The rear end of a servo motor: it fixes the rotor and houses resolver and wiring. z = 0 is the stator housing's rear face, 73 mm square with a 66 mm bore.

- Bearing 6001 (28 x 8), z = 1 to 9, held both ways.
- Resolver: 37 mm body, z = 15 to 31; three ears, 54 mm across, rest at z = 26; M3 screws on a 47 mm circle at 90, 210 and 330 degrees.
- Two lead posts from the stator, at 10 and 170 degrees: 10.6 mm wide, 23 to 29.2 mm from the axis.
- On top, 38 mm above the axis: two cable sockets, flanges 25 mm square, at x = ±14.5, z = 15.5; M3 screws 19.8 mm apart; leads go inward.
- Four M5 bolts on a 56 mm square, heads at z = 28.5.
- Cover at z = 37: 66 mm spigot, 4.8 mm long; M3 screws at x = ±31, y = ±20.
- One M4 earth screw.

Hosed down; 1,500 a year.

One part has to hold a bearing, a resolver, sockets and a wiring room, so it's a casting. A356 in a gravity die keeps it light, and everything cored opens along the axis, so the die simply pulls apart.

A 5 mm bulkhead separates stator and wiring. From it rises a hub for bearing and resolver, with a rib under each ear and a lower one, at the bottom, for the earth screw. The bearing sits between a shoulder and a circlip, so it fixes the rotor endwise.

Two 7 x 13 mm windows in the bulkhead let the posts through, so the stator's leads are plugged in from the rear and never threaded. The top has a milled pad, 1.5 mm proud of the 73 mm square, with a 14 mm port under each socket.

The M5 heads sit in 9.5 mm counterbores, below the joint face, where the cover closes over them. The front spigot is 0.02 mm under its bore to centre the rotor, and has an O-ring groove.

The part in FreeCAD (millimetres):

```python
"""Rear shield."""

import math
import FreeCAD as App
import Part
from FreeCAD import Vector

DRAFT = 1  # degrees, outside of castings
POCKET_DRAFT = 2
LEAD = 0.5  # lead-in chamfers
EDGE = 0.3  # broken edges
GEAR_SLIP = 0.02
SPIGOT_L, REGISTER_L = 4.8, 5
O_GROOVE_W = 2
O_GROOVE_DEPTH = 1.2
O_GROOVE_AT = 1.5
PITCH = {3: 0.5, 4: 0.7, 5: 0.8}  # ISO metric coarse
CLEAR = {3: 3.4, 4: 4.5, 5: 5.5}  # ISO 273 medium
POINT = 140  # carbide drills
BALL_6001 = (12, 28, 8, 17.1)
CLIP_SLOT = 1.3
BORE_CLIP_28 = (29.4, 4.8, 2.9, 2, 5.6)
CORNER_R = 2
JOINT_SQUARE = 56  # the motor's M5 tie bolts
MOTOR, MOTOR_CORNER = 73, 7.5
STATOR_D = 66
POST_ANGLES = (10, 170)  # winding, thermistors
REAR_L, PAD_HIGH, PAD_W, PAD_L = 37, 1.5, 56, 30
REAR_RECESS_D, BULKHEAD_T, REAR_NOSE_D, REAR_NOSE_AT = 60, 5, 36, -3
REAR_MOTOR_BEARING_AT, REAR_SHOULDER_D, REAR_SHOULDER_L = 1, 24, 2
ROOM_D = 63
ROOM_TOP = 28.5
REAR_HUB_D = 43
HUB_END = 26
RIB_END = 27.5
RIB_T = 9
RESOLVER_ANGLES, RESOLVER_CIRCLE = (90, 210, 330), 47
EARTH_ANGLE = 270
EARTH_CIRCLE = 53
EARTH_AT = 15
POST_WINDOW, POST_WINDOW_AT = (7, 13, 1.5), 26  # across, wide, corner; the lead posts pass the bulkhead here
PORT_D, PORT_FLOOR = 14, 22
TIE_SEAT = 28.5
TIE_BORE = 9.5
RESOLVER_D = 37
RESOLVER_AT = 15
EAR_D = 54
COVER_SCREW_X = 31
COVER_SCREW_Y = 20
SOCKET_SPACING, SOCKET_AT = 29, 15.5
SOCKET_HOLES = 19.8
PAD_TOP = MOTOR / 2 + PAD_HIGH
REAR_SPIGOT = (-SPIGOT_L, [(STATOR_D - GEAR_SLIP, 0, LEAD)])
REAR_BORE = (REAR_NOSE_AT, [
    (BALL_6001[1], REAR_MOTOR_BEARING_AT + BALL_6001[2], LEAD), (REAR_SHOULDER_D, REAR_MOTOR_BEARING_AT + BALL_6001[2] + REAR_SHOULDER_L, EDGE, EDGE),
    (RESOLVER_D - 4, RESOLVER_AT - 1), (RESOLVER_D, HUB_END, 0, LEAD), (EAR_D + 1, REAR_L - REGISTER_L), (STATOR_D, REAR_L, 0, LEAD)])
REAR_CLIP_GROOVE = (BORE_CLIP_28[0], BALL_6001[1], REAR_MOTOR_BEARING_AT - CLIP_SLOT, REAR_MOTOR_BEARING_AT)
Z_AXIS = Vector(0, 0, 1)


def tan(degrees):
    return math.tan(math.radians(degrees))


def polar(radius, degrees):
    return radius * math.cos(math.radians(degrees)), radius * math.sin(math.radians(degrees))


def corners(x, y=None):
    return [(a * x, b * (y or x)) for a, b in ((1, 1), (-1, 1), (-1, -1), (1, -1))]


JOINT_HOLES = corners(JOINT_SQUARE / 2)
COVER_HOLES = corners(COVER_SCREW_X, COVER_SCREW_Y)
RESOLVER_HOLES = [polar(RESOLVER_CIRCLE / 2, a) for a in RESOLVER_ANGLES]
EARTH_HOLE = polar(EARTH_CIRCLE / 2, EARTH_ANGLE)
PORTS = [(side * SOCKET_SPACING / 2, SOCKET_AT) for side in (1, -1)]  # x, z: power, signal
SOCKET_SCREWS = [(x + a, z + b) for x, z in PORTS for a, b in corners(SOCKET_HOLES / 2)]
COVER_TAP, RESOLVER_TAP, EARTH_TAP, SOCKET_TAP = (3, 7.5, 9), (3, 7, 8.5), (4, 8.5, 10.5), (3, 5.3, 6.3)  # size, thread, hole


def stepped(outline, inside=False):
    """The (radius, z) corners of a turned outline."""
    z, steps = outline
    points, way = [], 1 if inside else -1
    for d, to, *leads in steps:
        first, last = (*leads, 0, 0)[:2]
        for point in ((d / 2 + way * first, z), (d / 2, z + first), (d / 2, to - last), (d / 2 + way * last, to)):
            if not points or math.dist(point, points[-1]) > 1e-6:
                points.append(point)
        z = to
    return points


def turned(*points):
    """A closed half section of (radius, z) points, revolved about z."""
    outline = [Vector(r, 0, z) for r, z in points]
    return Part.Face(Part.makePolygon(outline + outline[:1])).revolve(Vector(0, 0, 0), Z_AXIS, 360)


def outside(outline):
    points = stepped(outline)
    return turned((0, points[0][1]), *points, (0, points[-1][1]))


def inside(outline):
    points = stepped(outline, inside=True)
    return turned((0, points[0][1]), *points, (0, points[-1][1]))


def groove(floor, mouth, start, end):
    mouth += math.copysign(0.1, mouth - floor)
    return turned((floor / 2, start), (mouth / 2, start), (mouth / 2, end), (floor / 2, end))


def o_groove(bore, face, way):
    """The O-ring groove of a spigot that stands out from a joint face, toward way."""
    return (bore - 2 * O_GROOVE_DEPTH, bore, *sorted((face + way * O_GROOVE_AT, face + way * (O_GROOVE_AT + O_GROOVE_W))))


def tapped(size, thread_depth, depth):
    """A blind hole from z = 0 down, with the drill's point and its tapped part."""
    d = size - PITCH[size]
    return turned((0, 0), (size / 2, 0), (size / 2, -thread_depth), (d / 2, -thread_depth),
                  (d / 2, -depth), (0, -depth - d / 2 / tan(POINT / 2)))


def square(width, corner, z, lean):
    """A square with bevelled, rounded corners, its sides moved in by lean."""
    far = width / 2 - CORNER_R
    near = width / 2 - corner - CORNER_R * tan(22.5)
    upper = [(far, near), (near, far), (-near, far), (-far, near)]
    centres = upper + [(-x, -y) for x, y in upper]
    arcs = [Part.makeCircle(CORNER_R - lean, Vector(x, y, z), Z_AXIS, 45 * i, 45 * (i + 1))
            for i, (x, y) in enumerate(centres)]
    edges = []
    for arc, following in zip(arcs, arcs[1:] + arcs[:1]):
        edges += [arc, Part.makeLine(arc.valueAt(arc.LastParameter), following.valueAt(following.FirstParameter))]
    return Part.Wire(edges)


def drafted_square(width, end):
    """A bevelled square block that is width wide at z = 0 and narrows to the rear."""
    return Part.makeLoft([square(width, MOTOR_CORNER, z, z * tan(DRAFT)) for z in (0, end)], True, True)


def room_outline(z):
    """The round wall of the compartment with its flat top, at height z."""
    lean = (REAR_L - REGISTER_L - z) * tan(POCKET_DRAFT)
    radius = ROOM_D / 2 - lean
    angle = math.degrees(math.asin((ROOM_TOP - lean) / radius))
    arc = Part.makeCircle(radius, Vector(0, 0, z), Z_AXIS, 180 - angle, 360 + angle)
    flat = Part.makeLine(arc.valueAt(arc.LastParameter), arc.valueAt(arc.FirstParameter))
    return Part.Wire([arc, flat])


def rear_room(end):
    """The cored compartment of the rear shield, round the resolver's hub and its ribs, open at z = end."""
    def swell(z):
        return (z - BULKHEAD_T) * tan(POCKET_DRAFT)

    room = Part.makeLoft([room_outline(BULKHEAD_T), room_outline(end)], True, True)
    room = room.cut(Part.makeCone(REAR_HUB_D / 2 + swell(RIB_END), REAR_HUB_D / 2, RIB_END - BULKHEAD_T, Vector(0, 0, BULKHEAD_T)))
    for angle, top in [(a, RIB_END) for a in RESOLVER_ANGLES] + [(EARTH_ANGLE, EARTH_AT)]:
        foot = RIB_T / 2 + swell(top)
        profile = Part.makePolygon([
            Vector(0, -foot, BULKHEAD_T), Vector(0, foot, BULKHEAD_T),
            Vector(0, RIB_T / 2, top), Vector(0, -RIB_T / 2, top), Vector(0, -foot, BULKHEAD_T)])
        rib = Part.Face(profile).extrude(Vector(ROOM_D / 2 + 5, 0, 0))
        room = room.cut(rib.rotated(Vector(0, 0, 0), Z_AXIS, angle))
    return room


def rear_body(end, top):
    """The rear shield's outside as cast, with the pad for the sockets."""
    half = PAD_W / 2
    narrow = half - PAD_L * tan(DRAFT)
    profile = Part.makePolygon([
        Vector(-half, top, 0), Vector(half, top, 0),
        Vector(narrow, top, PAD_L), Vector(-narrow, top, PAD_L), Vector(-half, top, 0)])
    pad = Part.Face(profile).extrude(Vector(0, -PAD_HIGH - 3, 0))
    return drafted_square(MOTOR, end).fuse(pad).removeSplitter()


shield = rear_body(REAR_L, PAD_TOP)
shield = shield.fuse(outside(REAR_SPIGOT)).removeSplitter()
shield = shield.cut(groove(*o_groove(STATOR_D, 0, -1)))
lean = SPIGOT_L * tan(POCKET_DRAFT)
shield = shield.cut(turned(
    (0, -SPIGOT_L), (REAR_RECESS_D / 2 + lean, -SPIGOT_L), (REAR_RECESS_D / 2, 0),
    (REAR_NOSE_D / 2 + lean, 0), (REAR_NOSE_D / 2, REAR_NOSE_AT), (0, REAR_NOSE_AT)))
shield = shield.cut(rear_room(REAR_L))
shield = shield.cut(inside(REAR_BORE))
shield = shield.cut(groove(*REAR_CLIP_GROOVE))

for x, y in JOINT_HOLES:
    shield = shield.cut(Part.makeCylinder(CLEAR[5] / 2, REAR_L, Vector(x, y, 0)))
    shield = shield.cut(Part.makeCylinder(TIE_BORE / 2, REAR_L - TIE_SEAT, Vector(x, y, TIE_SEAT)))

across, wide, corner = POST_WINDOW
window = Part.makeBox(across, wide, BULKHEAD_T, Vector(POST_WINDOW_AT - across / 2, -wide / 2, 0))
window = window.makeFillet(corner, [e for e in window.Edges if e.BoundBox.ZLength > BULKHEAD_T / 2])
for angle in POST_ANGLES:
    shield = shield.cut(window.rotated(Vector(0, 0, 0), Z_AXIS, angle))

for holes, z, tap in ((COVER_HOLES, REAR_L, COVER_TAP), (RESOLVER_HOLES, HUB_END, RESOLVER_TAP), ([EARTH_HOLE], EARTH_AT, EARTH_TAP)):
    for x, y in holes:
        shield = shield.cut(tapped(*tap).translated(Vector(x, y, z)))

for x, z in PORTS:
    shield = shield.cut(Part.makeCylinder(PORT_D / 2, PAD_TOP - PORT_FLOOR, Vector(x, PORT_FLOOR, z), Vector(0, 1, 0)))
socket_hole = tapped(*SOCKET_TAP).rotated(Vector(0, 0, 0), Vector(1, 0, 0), -90)
for x, z in SOCKET_SCREWS:
    shield = shield.cut(socket_hole.translated(Vector(x, PAD_TOP, z)))

result = shield.removeSplitter()
Part.show(result)
```
